Slack wire rope springs off a hoist's drum. We need something that keeps the turns in the groove all round, except at the back, where the rope leaves.

From the drum axis (x forward, z up, y along the axis):
- Flanges of 42.5 mm radius, at y -18.2 to -13.8 and y 14.5 to 16.
- Ratchet teeth of 45 mm radius from y 16 on.
- Frame roof at z 46.5.
- The rope runs down from the back of the drum, at x -15 to -37.
- A fixed shaft of 9.9 mm lies at x 3.1, z -70.9, free for your use from y -24 to 3. A clip sits at y 3 and a pawl beyond it, which reaches up to the teeth behind the shaft.

The only load is the push of loose rope. It gets wet and muddy, and the drum may rub on it. 3,000 a year.

There are only 4 mm between flange and roof, so this is a thin band: 0.6 mm stainless 304, which needs no coating for the drum to rub off. It is laser cut, rolled and curled, with no press tool.

The band's inside radius is 42.8 mm, 0.3 mm off the flanges. It spans y -15.5 to 15, over the edges of both flanges and 1 mm short of the teeth. It starts 30° above the back and runs over the top and front to the underside, so the rope's way out stays open.

The half next to the pawl ends 75° below the front. The other half, up to y 2.2, goes on as a tail, turns down and curls 270° round the shaft, clear of the clip. The curl's inside radius is 4.6 mm on a shaft of 4.95, so it grips by its own spring and needs no fastener.

The model, in CadQuery:

```python
"""Rope shield. A band round the drum; its narrow tail turns down and curls round the holding pawl's shaft."""

from math import cos, radians, sin
import cadquery as cq

FLANGE_R = 42.5
SHIELD_R, SHIELD_T, SHIELD_Y = FLANGE_R + 0.3, 0.6, (-15.5, 15)
SHIELD_START, SHIELD_BAND, TAIL_Y, CURL_R, CURL = 150, 225, 2.2, 4.6, 270
HOLD_R = 71
HOLD_ANGLE = -87.5


def way(angle, radius, centre=(0, 0)):
    return (centre[0] + radius * cos(radians(angle)), centre[1] + radius * sin(radians(angle)))


outer_r, curl_outer_r = SHIELD_R + SHIELD_T, CURL_R + SHIELD_T
band_end, band_mid = SHIELD_START - SHIELD_BAND, SHIELD_START - SHIELD_BAND / 2
wrap_mid = (SHIELD_START + HOLD_ANGLE) / 2

# The tail leaves the drum round one centre and curls round the other, the pawl's shaft
turn = way(HOLD_ANGLE, outer_r + CURL_R)
hold = way(HOLD_ANGLE, HOLD_R)
side = HOLD_ANGLE - 90
curl_end, curl_mid = side + CURL, side + CURL / 2

band = (
    cq.Workplane("XZ", origin=(0, SHIELD_Y[1], 0))
    .moveTo(*way(SHIELD_START, SHIELD_R))
    .threePointArc(way(band_mid, SHIELD_R), way(band_end, SHIELD_R))
    .lineTo(*way(band_end, outer_r))
    .threePointArc(way(band_mid, outer_r), way(SHIELD_START, outer_r))
    .close()
    .extrude(SHIELD_Y[1] - TAIL_Y)
)

tail = (
    cq.Workplane("XZ", origin=(0, TAIL_Y, 0))
    .moveTo(*way(SHIELD_START, SHIELD_R))
    .threePointArc(way(wrap_mid, SHIELD_R), way(HOLD_ANGLE, SHIELD_R))
    .threePointArc(way(side - 45, curl_outer_r, turn), way(side, curl_outer_r, turn))
    .lineTo(*way(side, curl_outer_r, hold))
    .threePointArc(way(curl_mid, curl_outer_r, hold), way(curl_end, curl_outer_r, hold))
    .lineTo(*way(curl_end, CURL_R, hold))
    .threePointArc(way(curl_mid, CURL_R, hold), way(side, CURL_R, hold))
    .lineTo(*way(side, CURL_R, turn))
    .threePointArc(way(side - 45, CURL_R, turn), way(HOLD_ANGLE, outer_r))
    .threePointArc(way(wrap_mid, outer_r), way(SHIELD_START, outer_r))
    .close()
    .extrude(TAIL_Y - SHIELD_Y[0])
)

result = band.union(tail)
```
